Two of these parts, identical and face to face, close the magnetic circuit of a flyback transformer on a motor drive's board.

Datum: the coil's axis and the plane where the two meet.
- The bobbin's bore is 6.6 mm square at its narrow end.
- Coil and flanges reach 8.6 mm to each side of the axis. The bobbin is 12.9 mm tall over its flanges, and must never hold the two apart.
- Moulded cheeks 6.8 mm apart guide the upper part's back across its thickness; the bobbin's base leaves 8.1 mm for the lower one.
- Overall length: at most 26 mm, because touchable components stand beside it.
- The board lies 12.1 mm from the meeting plane; keep 1.5 mm off it.
- Winding: 110 turns, at least 1.2 mH, 0.86 A at the peak, 60 kHz. The core must not saturate.
- Surrounding air: 40 °C, above a warm metal plate.
- 40,000 a year.

At 60 kHz a solid metal core would heat up with eddy currents, so this is manganese-zinc ferrite, pressed and fired. The E outline is constant through its 6.35 mm thickness, and a plain die presses it in that direction.

The middle leg is 6.35 mm square, at least 0.125 mm clear of the bore on each side. Its flux splits in two, so the back and outer legs need half its width: 3.2 mm.

The outer legs stand 19.0 mm apart, 0.9 mm clear of the coil on each side. The window is 6.7 mm deep. Two make 13.4 mm over a 12.9 mm bobbin, so the outer legs always meet.

Firing leaves the faces too rough for a defined gap, so they are ground. The middle leg goes 0.25 mm deeper on both halves, which keeps them one part and gives a 0.5 mm gap. That yields 110² × µ0 × 40.3e-6 / 0.0005 = 1.23 mH. With stray flux I estimate 1.5 mH and 0.0015 × 0.86 / (110 × 40.3e-6) = 0.29 T, below saturation.

CAD program (FreeCAD, mm):

```python
"""Core half. An E with its legs' ground faces on z = 0; the middle leg is ground short by half the gap."""

import FreeCAD as App
import Part
from FreeCAD import Vector

CORE_L, CORE_H, CORE_W, CORE_BACK = 25.4, 9.9, 6.35, 3.2
CORE_GAP = 0.5  # 1.5 mH, and 0.29 T at the switcher's highest current limit
WINDOW_L, WINDOW_H = CORE_L - 2 * CORE_BACK, CORE_H - CORE_BACK


def hanging(length, height, top=0):
    """A block as deep as the core, centred on x and y, that hangs down from z = top."""
    return Part.makeBox(length, CORE_W, height, Vector(-length / 2, -CORE_W / 2, top - height))


core = hanging(CORE_L, CORE_H)
core = core.cut(hanging(WINDOW_L, WINDOW_H))
core = core.fuse(hanging(CORE_W, WINDOW_H, -CORE_GAP / 2)).removeSplitter()

result = core
Part.show(result)
```
